Visitors see a chunky work shoe at the end of the right leg of a life-size display figure. The shoe hides the steel that holds the leg down, and carries none of the figure's weight. Only one is made.

Datum: floor plate's face under the ankle; x to the figure's left, y to the heel, z up.
- The steel bracket inside is 92 mm wide, with its top face at z 117. Its 4 mm sole runs out below: 180 mm wide from y −42 to 0, and 92 mm wide back to y 120.
- Floor bolts with 23 mm washers stand at x ±75, y −21 and x ±26, y 100.
- The leg's flange sits on top at z 120. Four 4.2 mm screws at x ±25, y ±31 clamp the roof between flange and bracket. A leaning 20 mm tube passes at the centre.
- Two set screws must be reachable from the +x side, at y 8.4, z 97 and y 12.5, z 86.

A single hollow shape with a sloping toe would need a mould or a glued-up box. As one piece is wanted, it is printed from PA12 powder and painted. It is a shell with 3 mm walls and an open bottom, so loose powder falls out and the bracket goes in from below.

The roof is 3 mm thick and fills the space between bracket and flange. It has a 30 mm hole for the leaning tube and four 4.5 mm screw holes.

The shell is 124 mm wide, which leaves 1.5 mm to the side washers. It ends at y 75, 13.5 mm ahead of the rear ones. The toe runs out to y −160 and falls to 55 mm height for the look of a shoe, with 8 mm rounded edges.

The lower rim stops 1 mm above the floor plate, so the shoe never carries. Notches up to z 5 let the sole out, with 1 mm to spare along its edges. Two 8 mm holes in the side lead a key to the set screws.

The part in OpenSCAD (millimetres):

```openscad
// Right foot.

$fn = 96;

stride = 20;  // degrees by which the leg's tube leans toward the toe as it rises
wall = 3;
bracket_t = 4;
m4_clear = 4.5;
leg_flange_holes = [50, 62];
sleeve_screws = [17, 29];
bracket_w = 92;
foot_w = 124;
foot_h = 120;
foot_heel = 75;
foot_toe = -160;
toe_h = 55;
sole_gap = 1;
// the bracket's sole runs out under the foot: width, length and place of its ears
foot_ears = [180, 42, -21];
foot_tongue_y = 120;
sleeve_seat = (wall + bracket_t) / cos(stride);

instep_y = -62;  // where the flat top ends and the slope to the toe begins
round_r = 8;
slope = atan2(foot_h - toe_h, instep_y - foot_toe);
eps = 0.01;

// Centres of the rounded corners, as [y, z]
corners = [
    [foot_heel - round_r, foot_h - round_r],
    [instep_y + round_r * tan(slope / 2), foot_h - round_r],
    [foot_toe + round_r, toe_h - round_r * tan(45 - slope / 2)]
];

module ball(r) {
    rotate_extrude()
        intersection() {
            circle(r);
            translate([0, -r]) square([r, 2 * r]);
        }
}

module rounded_rectangle(w, h, r) {
    offset(r) square([w - 2 * r, h - 2 * r], center = true);
}

// The foot's block, drawn in by inset from its outer skin
module block(inset, bottom) {
    r = round_r - inset;
    hull()
        for (x = [-1, 1] * (foot_w / 2 - round_r)) {
            for (c = corners)
                translate([x, c[0], c[1]]) ball(r);
            for (y = [foot_heel - round_r, foot_toe + round_r])
                translate([x, y, bottom]) cylinder(r = r, h = 1);
        }
}

// The ears and the tongue by which a foot is bolted down from above.
module foot_sole(more = 0) {
    translate([0, foot_ears[2]])
        rounded_rectangle(foot_ears[0], foot_ears[1] + 2 * more, 6);
    translate([0, foot_tongue_y / 2])
        rounded_rectangle(bracket_w + 2 * more, foot_tongue_y, 6);
}

module top_hole(r) {
    translate([0, 0, foot_h - wall - 1]) cylinder(r = r, h = wall + 1 + eps);
}

difference() {
    block(0, sole_gap);
    block(wall, sole_gap - eps);

    linear_extrude(bracket_t + sole_gap) foot_sole(1);

    top_hole(15);
    for (x = [-1, 1], y = [-1, 1])
        translate([x * leg_flange_holes[0] / 2, y * leg_flange_holes[1] / 2, 0])
            top_hole(m4_clear / 2);

    // ways to the set screws
    translate([0, 0, foot_h])
        rotate([stride + 180, 0, 0])
            for (z = sleeve_screws)
                translate([0, 0, sleeve_seat + z])
                    rotate([0, 90, 0])
                        cylinder(r = 4, h = foot_w);
}
```
